- Hooks one end of a long, light pushrod into a lever; the rod moves a glider's elevator.
- The same piece serves at the servo arm and at the elevator horn: two per aircraft, 10 a year.
- Datum: the middle of the lever's hole. The lever is 1 mm thick and its hole 0.7 mm.
- The rod is 1 mm round carbon. It starts 6 mm from the hole, and its axis runs 2.9 mm to one side of the lever's middle plane.
- An 8 mm long shrink sleeve goes round the joint with the rod.
- The distance between the two levers is set at assembly, with servo and elevator at neutral.
- Force: 0.8 N in flight, about 3.5 N if the servo stalls.

A carbon rod cannot be bent to hook into a lever, so a short steel end does that work. I use 0.6 mm spring steel wire, which turns freely in the 0.7 mm hole.

One end has a Z-bend that passes through the lever and holds itself, with bends of 1.5 mm radius. The other end is plain and straight, running to 16 mm from the hole. It therefore lies beside the carbon for 10 mm, which covers the 8 mm sleeve.

The straight run stands 2.1 mm off the lever's middle plane. Add half of each diameter, 0.3 and 0.5 mm, and the wire just touches the rod along its side, ready for glue. Since the lap is plain, it can slide until both levers stand at neutral and is only then fixed. No threaded adjuster is needed.

The model, in build123d:

```python
"""Pushrod end."""

from collections import namedtuple
from build123d import *

Servo = namedtuple("Servo", "length width down up boss ears pitch spline arm blade wire")
SMALL = Servo(length=16, width=8, down=9, up=3.5, boss=2, ears=22, pitch=19.5, spline=3.2, arm=7, blade=1, wire=0.6)  # 1.9 g class
ROD_END_PLAY = 0.2
ROD_TAIL = 1.5
ROD_BEND = 2.5
WIRE_END_L = 16


def rod_offset(servo):
    """From the middle of the arm's blade to the pushrod's run."""
    return (servo.blade + ROD_END_PLAY) / 2 + ROD_BEND * servo.wire


servo = SMALL
length = WIRE_END_L
both_ends = False

off, radius = rod_offset(servo), ROD_BEND * servo.wire
far = [(length, 0, off), (length, 0, -off), (length + radius + ROD_TAIL, 0, -off)] if both_ends else [(length, 0, off)]
with BuildPart() as wire:
    with BuildLine() as path:
        FilletPolyline((-radius - ROD_TAIL, 0, -off), (0, 0, -off), (0, 0, off), *far, radius=radius)
    with BuildSketch(Plane((-radius - ROD_TAIL, 0, -off), z_dir=(1, 0, 0))):
        Circle(servo.wire / 2)
    sweep(path=path.line)

result = wire.part
```
